Four posts hold a clear sheet over the deck of an outdoor robot, 80 posts a year. Each stands on the outer side face of a 30 x 30 mm profile rail whose 8 mm slot takes an M6 slot nut. From the slot's centre line, the rail's top is 15 mm up and the sheet's underside 89 mm up. The sheet's screw, M4 x 12 through 4 mm, sits 10 mm inboard of the rail's outer face, and the sheet's edge 6 mm outboard of it; the post shouldn't stick out past that edge. A parked robot arm may rest on the sheet with up to 60 N, and a branch can push one post's top sideways with 30 N. Sun, rain and 40 °C air are normal.

The sheet's edge leaves 6 mm outside the rail, so the leg is 6 mm thick and I make it 32 mm wide. The branch is the worse load: 30 N, 85 mm above the slot's edge, on a section of 32 x 6²/6 = 192 mm³ gives 13 N/mm². ASA carries that along its layers, but much less across them, so the post is printed on its side, with the layers running along the leg. ASA also stands the sun.

At the top an arm reaches 26 mm inboard over the rail. A sloping gusset under it carries the parked arm's weight and leaves depth for a 5 x 10 mm hole, which takes a melted-in M4 insert. Two tongues, 7.7 mm high and 1.8 deep, enter the slot on either side of the single M6 screw and stop the post from turning.

CAD program (build123d, mm):

```python
"""Cover post. x runs outward from the rail's outer face, z up from its slot."""

from build123d import *

RAIL = 30
RAIL_X = 203
RAIL_Z = 338
COVER_HALF = 224
COVER_Z = 442
POST_W = 32
POST_H = COVER_Z - RAIL_Z - RAIL / 2
DOWN = (0, 0, -1)
RIGHT = (1, 0, 0)
CLEAR = {2: 2.2, 2.5: 2.9, 3: 3.4, 4: 4.5, 5: 5.5, 6: 6.6, 8: 9}
BOTH = (-1, 1)


def outline(points, plane=Plane.XY):
    """A closed outline. A third number rounds that corner, or chamfers it if negative."""
    with BuildSketch(plane) as sketch:
        Polygon(*[p[:2] for p in points], align=None)
        for u, v, size in (p for p in points if len(p) > 2):
            corner = sketch.vertices().sort_by_distance((u, v, 0))[0]
            fillet(corner, size) if size > 0 else chamfer(corner, -size)
    return sketch.sketch


def prism(points, z0, z1, mode=Mode.ADD, plane=Plane.XY):
    extrude(outline(points, plane.offset(z0)), z1 - z0, dir=plane.z_dir, mode=mode)


def rod(at, way, d, length, mode=Mode.ADD):
    add(Solid.make_cylinder(d / 2, length, Plane(at, z_dir=way)), mode=mode)


leg = COVER_HALF - RAIL_X - RAIL / 2
with BuildPart() as p:
    prism([(0, -13), (leg, -13), (leg, POST_H), (-26, POST_H), (-26, POST_H - 7), (0, POST_H - 33, 10)], -POST_W / 2, POST_W / 2, plane=Plane.XZ)
    for s in BOTH:  # tongues in the rail's slot
        prism([(0, s * 5), (-1.8, s * 7), (-1.8, s * POST_W / 2), (0, s * POST_W / 2)], -3.85, 3.85)
    rod((0, 0, 0), RIGHT, CLEAR[6], leg, Mode.SUBTRACT)
    rod((-10, 0, POST_H), DOWN, 5, 10, Mode.SUBTRACT)

result = p.part
```
